This is the fixed part of a small pan-and-tilt camera head in a drone's nose. Datum: where pan and tilt axes cross; x forward, y left, z up.

1. Carried by four rubber dampers with M3 threads. Their faces are at x -44, at y ±26, z 30 and z -26.
2. Holds a 688 bearing (16 mm outside, 5 mm wide) on the upright pan axis, lower face at z 25. The 8 mm hub of the turning part enters from below, up to z 30.
3. Holds the pan servo above: output face at z 32, lugs resting at z 37, 2.2 mm screws at x -21.25 and 6.75. Its case is 8 mm wide, from x -19 to 4.5, and reaches up to z 49.
4. Apart from the hub, what turns stays below z 24.5 and within 38 mm of the pan axis; only the lens rises to z 27, ahead and abeam, 20 mm or more from the axis.
5. Two 1.6 mm leads are held beside the servo's output end, at x 3, y ±6.5, z 46.
6. Hanging load: 0.15 kg at 4 g, 6 N.
7. 300 a year.

The bearing and servo must share one axis, so one piece holds both. A 3 mm plate, 64 x 68 mm, bolts to the dampers; its front lies 41 mm behind the pan axis, 3 mm clear of what turns. A 30 x 28 mm window lightens it.

From the plate an arm 22 mm wide and 7 mm thick reaches forward over the turning part, 0.5 mm above it. Its root carries 6 N x 41 mm, about 1.4 MPa against the nylon's 45 MPa or so, so strength has plenty in hand. Under that load the arm itself sags about 0.13 mm, and the thin plate behind it gives more.

The bearing goes in from below against a shoulder. Printing does not hold a bearing fit, so that seat is milled afterwards to 16.04 mm for glue. The model draws it as printed, at 15.4 mm, which leaves 0.32 mm a side to mill, and still 0.17 mm if the print comes out 0.3 mm wide. Printed at the finished size, a wide one would leave nothing to mill. Above it a 6 mm hole lets the servo's output through. Two posts, 5 mm high, take the servo's screws.

Two slim guides stand beside the servo. Each has a 1.4 mm hole with a 1 mm mouth, so the leads snap in and are gripped. Nylon powder printing forms all this without tooling.

The model, in build123d:

```python
"""Camera base."""

from math import copysign
from build123d import *

SIDES = (1, -1)  # left, right
BULKHEAD_X = -52
DAMPER = (8, 8)
DAMPERS = [(side * 26, z) for z in (30, -26) for side in SIDES]
HEAD_SERVO, HEAD_SERVO_AXIS, HEAD_SERVO_LUG, HEAD_SERVO_HOLES = (23.5, 8, 17), 4.5, (5, 1.2), 28
PAN_BEARING, PAN_BEARING_Z, PAN_SERVO_Z = (8, 10.6, 16, 5), 25, 32  # bearing 688
SEAT_PRINT_D = 15.4  # the bearing's seat as printed; it is milled afterwards to 16.04
BASE_X, BASE_T = BULKHEAD_X + DAMPER[1], 3
BASE_WINDOW = (30, 28)
BASE_WINDOW_Z = 4
HEAD_LEAD_D, LEAD_GRIP = 1.6, 0.2  # silicone leads; the guides squeeze them
GUIDE, GUIDE_MOUTH = (4, 4.4), 1  # the leads snap into their guides: length, width
BASE_GUIDE = (3, 6.5, 46)
PILOT_D = 1.7  # for thread-forming screws of 2.2
HEAD = (Align.CENTER, Align.CENTER, Align.MAX)


def turned(outline):
    """A body of revolution about z from (radius, z) corners."""
    with BuildPart() as body:
        with BuildSketch(Plane.XZ):
            Polygon(*outline, align=None)
        revolve(axis=Axis.Z)
    return body.part


LUG_HOLES = [HEAD_SERVO[0] / 2 - HEAD_SERVO_AXIS + way * HEAD_SERVO_HOLES / 2 for way in SIDES]


def keyhole():
    """The hole that grips a lead, and its mouth toward the sketch's own +y, which is up on this part."""
    with BuildSketch() as hole:
        Circle((HEAD_LEAD_D - LEAD_GRIP) / 2)
        Rectangle(GUIDE_MOUTH, GUIDE[1], align=(Align.CENTER, Align.MIN))
    return hole.sketch


bore_d, _, seat_d, width = PAN_BEARING
post_z = PAN_SERVO_Z + HEAD_SERVO_LUG[0]
with BuildPart() as base:
    with BuildSketch(Plane.YZ.offset(BASE_X)):
        with Locations((0, (DAMPERS[0][1] + DAMPERS[-1][1]) / 2)):
            RectangleRounded(2 * DAMPERS[0][0] + 12, DAMPERS[0][1] - DAMPERS[-1][1] + 12, 6)
        with Locations((0, BASE_WINDOW_Z)):
            RectangleRounded(*BASE_WINDOW, 4, mode=Mode.SUBTRACT)
        with Locations(*DAMPERS):
            Circle(3.4 / 2, mode=Mode.SUBTRACT)
    extrude(amount=BASE_T)
    with BuildSketch(Plane.XY.offset(PAN_BEARING_Z)):
        Circle(seat_d / 2 + 3)
        Rectangle(-BASE_X - 1, seat_d + 6, align=(Align.MAX, Align.CENTER))
    extrude(amount=PAN_SERVO_Z - PAN_BEARING_Z)
    with BuildSketch(Plane.XY.offset(PAN_SERVO_Z)):
        with Locations(*((-x - copysign(0.5, x), 0) for x in LUG_HOLES)):
            Rectangle(5, HEAD_SERVO[1])
    extrude(amount=HEAD_SERVO_LUG[0])
    with BuildSketch(Plane.YZ.offset(BASE_GUIDE[0])):  # they hold the leads over all that turns
        with Locations(*((side * BASE_GUIDE[1], BASE_GUIDE[2]) for side in SIDES)):
            with Locations((0, GUIDE[1] / 2)):
                Rectangle(GUIDE[1], BASE_GUIDE[2] + GUIDE[1] / 2 - PAN_SERVO_Z, align=(Align.CENTER, Align.MAX))
            add(keyhole(), mode=Mode.SUBTRACT)
    extrude(amount=GUIDE[0] / 2, both=True)
    add(turned([(0, PAN_BEARING_Z), (seat_d / 2 + 0.5, PAN_BEARING_Z), (SEAT_PRINT_D / 2, PAN_BEARING_Z + 0.8), (SEAT_PRINT_D / 2, PAN_BEARING_Z + width),
                (seat_d / 2 - 1.4, PAN_BEARING_Z + width), (seat_d / 2 - 1.4, PAN_BEARING_Z + width + 0.6), (3, PAN_BEARING_Z + width + 0.6), (3, PAN_SERVO_Z), (0, PAN_SERVO_Z)]), mode=Mode.SUBTRACT)
    with Locations(*((-x, 0, post_z) for x in LUG_HOLES)):
        Cylinder(PILOT_D / 2, 6, align=HEAD, mode=Mode.SUBTRACT)

result = base.part
```
